Fast first-stage gear for a steering servo, made 50,000 times a year. z = 0 is its lower face; it rests on a fixed boss.

- Driven by the motor's brass pinion: 9 teeth, module 0.2, 20°, shift +0.5, tip 2.35 mm, 7.0 mm away, z = −0.15 to 0.95. Reduction 62:9.
- Drives a 38-tooth wheel, module 0.3, shift −0.61, tip 11.59 mm, also 7.0 mm away on the same side, z = 1.1 to 2.4. Reduction 38:9.
- Turns freely on a 1.2 mm steel pin.
- It enters from the side, beneath a bridge whose underside is at z = 1.15, before the pin is fitted.
- Side walls are 13.2 mm apart. Opposite the motor, a 13.1 mm gear turns above z = 1.1 on an axis 8.75 mm away; below it, the foot of its fixed post comes within 6.5 mm of the pin's axis. Toward the motor, the case rises to z = −0.2 under the wheel. The next gear on the pin begins at z = 2.7.
- Up to 4,400 rpm; 14 mN·m at stall. Greased.

Low height decides this gear, since its wheel has to slide under the bridge and run beneath two other wheels. The wheel is 0.8 mm thick, which leaves 0.3 mm to the wheels above. That thin face is enough: at 14 mN·m the 62 teeth carry about 2 N.

The 12.4 mm wheel leaves 0.4 mm to each side wall and 0.3 mm to the foot of the post. Above it stands a 9-tooth pinion, 3.52 mm across, which clears the large gear beside it by 0.44 mm. It ends at z = 2.65, just under the next gear, and so carries that gear's weight.

Unfilled acetal runs quietly against brass and on the steel pin. The bore is 1.23 mm and 2.65 mm long. It is moulded in the same half as both sets of teeth, because any eccentricity would show most at this speed. Three wells, 0.2 mm deep, keep the gate marks off the resting face.

CAD program (FreeCAD, mm):

```python
"""First gear. Wheel at the bottom, with three wells in its lower face for the gate marks, and the pinion above"""

import math

import FreeCAD as App
import Part
from FreeCAD import Vector


class Mesh:
    def __init__(self, centres, module, pinion, wheel, pinion_d, wheel_d, pinion_shift, wheel_shift):
        self.centres, self.module = centres, module
        self.pinion, self.wheel = pinion, wheel
        self.pinion_d, self.wheel_d = pinion_d, wheel_d
        self.pinion_shift, self.wheel_shift = pinion_shift, wheel_shift


FINE_CENTRES = 7.0
# With each mesh: its contact ratio as drawn and with all bore play taken up; its force at stall; notched root stress of pinion and wheel
MESH_1 = Mesh(FINE_CENTRES, 0.2, 9, 62, 2.35, 12.4, 0.5, -0.97)  # 1.38, 1.21; 2 N; brass, 50 MPa
MESH_2 = Mesh(FINE_CENTRES, 0.3, 9, 38, 3.52, 11.59, 0.45, -0.61)  # 1.32, 1.21; 9 N; 49, 83 MPa
PRESSURE_ANGLE = 20
PINION_ROOT_GAP, WHEEL_ROOT_GAP = 0.25, 0.15  # under the mate's tips, in modules
BACKLASH = 0.03  # in each mesh; with the play of the bores it leaves 1.7 degrees at the output
REST_GAP = 0.05
CLEARANCE = 0.3
GEAR_1_FACE = 0.8
GEAR_2_FACE = 1.3
GEAR_1_Z = 17.7
GEAR_2_Z = GEAR_1_Z + GEAR_1_FACE + CLEARANCE
PINION_4_Z = GEAR_2_Z + GEAR_2_FACE + CLEARANCE
GATE_R = 3.2
GATE_WELL_D = 1.4
GATE_WELL_DEPTH = 0.2
GEAR_BORE = 1.23


def tan(degrees):
    return math.tan(math.radians(degrees))


def polar(radius, radians):
    return Vector(radius * math.cos(radians), radius * math.sin(radians), 0)


def spur(module, teeth, shift, tip_r, root_r, turn):
    """Involute spur gear with a tooth at the angle turn; radial flanks below the base circle, and a full round in each root."""
    pitch_r, step = module * teeth / 2, 2 * math.pi / teeth
    base_r = pitch_r * math.cos(math.radians(PRESSURE_ANGLE))
    thickness = module * (math.pi / 2 + 2 * shift * tan(PRESSURE_ANGLE)) - BACKLASH / 2

    def lean(r):
        return math.acos(min(base_r / r, 1))

    def half(r):
        return thickness / (2 * pitch_r) + math.tan(lean(pitch_r)) - lean(pitch_r) - math.tan(lean(r)) + lean(r)

    def flank(points):
        curve = Part.BSplineCurve()
        curve.interpolate(points)
        return curve.toShape()

    # The flank ends at foot_r, where the round that reaches down to root_r touches it
    foot_r = root_r
    for _ in range(30):
        gap = step / 2 - half(foot_r)
        foot_r += root_r - foot_r * (math.cos(lean(foot_r)) - math.sin(gap)) / math.cos(gap + lean(foot_r))
    start_r = base_r if base_r > foot_r + module / 10 else foot_r
    radii = [start_r + (tip_r - start_r) * (k / 5) ** 1.5 for k in range(6)]
    foot = half(foot_r)
    edges = []
    for k in range(teeth):
        at = math.radians(turn) + k * step
        rising = [polar(r, at - half(r)) for r in radii]
        falling = [polar(r, at + half(r)) for r in reversed(radii)]
        if foot_r < start_r:
            edges.append(Part.LineSegment(polar(foot_r, at - foot), rising[0]).toShape())
        edges.append(flank(rising))
        edges.append(Part.Arc(rising[-1], polar(tip_r, at), falling[0]).toShape())
        edges.append(flank(falling))
        if foot_r < start_r:
            edges.append(Part.LineSegment(falling[-1], polar(foot_r, at + foot)).toShape())
        edges.append(Part.Arc(polar(foot_r, at + foot), polar(root_r, at + step / 2), polar(foot_r, at + step - foot)).toShape())
    return Part.Face(Part.Wire(edges))


def pinion(mesh, toward):
    """A mesh's pinion, with a tooth toward its wheel."""
    root_r = mesh.centres - mesh.wheel_d / 2 - PINION_ROOT_GAP * mesh.module
    return spur(mesh.module, mesh.pinion, mesh.pinion_shift, mesh.pinion_d / 2, root_r, toward)


def wheel(mesh, toward):
    """A mesh's wheel, with a gap toward its pinion."""
    root_r = mesh.centres - mesh.pinion_d / 2 - WHEEL_ROOT_GAP * mesh.module
    return spur(mesh.module, mesh.wheel, mesh.wheel_shift, mesh.wheel_d / 2, root_r, toward + 180 / mesh.wheel)


height = PINION_4_Z - REST_GAP - GEAR_1_Z
gear = wheel(MESH_1, 180).extrude(Vector(0, 0, GEAR_1_FACE))
gear = gear.fuse(pinion(MESH_2, 180).extrude(Vector(0, 0, height))).removeSplitter()
gear = gear.cut(Part.makeCylinder(GEAR_BORE / 2, height))
for k in range(3):
    gear = gear.cut(Part.makeCylinder(GATE_WELL_D / 2, GATE_WELL_DEPTH, polar(GATE_R, k * 2 * math.pi / 3)))

result = gear
Part.show(result)
```
